A toy turret must stay where its motor leaves it, without a brake. The worm sits on the motor's 2 mm shaft, which ends 9.4 mm from the motor's face. It drives a nylon wheel of module 0.5 with 40 straight teeth, 20.6 mm across the tips. The wheel's axis stands square to the shaft, 13 mm to its side and 10.8 mm from the motor's face. A clutch beyond the wheel slips at 30 mN m, so at most 3 N acts along the worm. The motor turns both ways at up to 3,000 rpm, with grease. The reduction must be 40:1, and 100,000 are needed a year.

A reduction of 40:1 on 40 teeth means a single start. On a 6 mm pitch diameter its 1.57 mm lead gives an angle of 4.8°. Greased acetal on nylon has a friction of about 0.09, which on flanks of 20° holds up to 5.5°. So the wheel does not drive the worm back at rest, but only 0.7° is to spare: shaking or a more slippery grease could let the turret creep. Try it with the chosen grease before the mould is cut.

Acetal runs well against nylon, and moulding makes the thread without cutting. The mould parts along the axis, and one slide forms the bore.

The thread is 7.2 mm across and 5.1 mm at its root, which leaves about 1.6 mm round the shaft. Its groove is 0.7 mm wide at the pitch line for a wheel tooth of 0.58 mm, so the mesh does not bind.

The bore of 1.95 mm is pressed onto the shaft until the shaft meets a step 6.4 mm in. That sets the worm 3 mm from the motor's face without a gauge. A smaller hole runs on through the end and lets air out during pressing.

The part in CadQuery (millimetres):

```python
"""Worm. One start, right hand. z = 0 is the end toward the motor, whose shaft stops on a step in the bore."""

import math
import cadquery as cq

PIN_PRESS = 1.95
MODULE = 0.5
MOTOR_SHAFT = 9.4
WORM_D = 6
WORM_LENGTH = 12
YAW_MOTOR_Y = 10.8
WORM_START = YAW_MOTOR_Y - 3


def slope(angle):
    return math.tan(math.radians(angle))


def section(points):
    """A closed sketch on the plane XZ from points (radius, height)."""
    return cq.Workplane("XZ").polyline(points).close()


def worm_bore(reach):
    step, r = MOTOR_SHAFT - YAW_MOTOR_Y + WORM_START, PIN_PRESS / 2
    profile = section([(0, -reach), (r + 0.3, -reach), (r + 0.3, 0), (r, 0.5), (r, step), (0.7, step), (0.63, WORM_LENGTH + 1), (0, WORM_LENGTH + 1)])
    return profile.revolve(360, (0, 0), (0, 1))


lead, root, tip = math.pi * MODULE, WORM_D / 2 - 0.45, WORM_D / 2 + 0.6
gap = lambda r: 0.35 + (r - WORM_D / 2) * slope(20)

part = cq.Workplane("XY").circle(tip).extrude(WORM_LENGTH)
profile = section([(root, -gap(root)), (tip + 0.1, -gap(tip + 0.1)), (tip + 0.1, gap(tip + 0.1)), (root, gap(root))])
turn = profile.sweep(cq.Wire.makeHelix(lead, lead, WORM_D / 2), isFrenet=True)
for k in range(-1, math.ceil(WORM_LENGTH / lead) + 1):
    part = part.cut(turn.translate((0, 0, k * lead)))

result = part.cut(worm_bore(1))
```
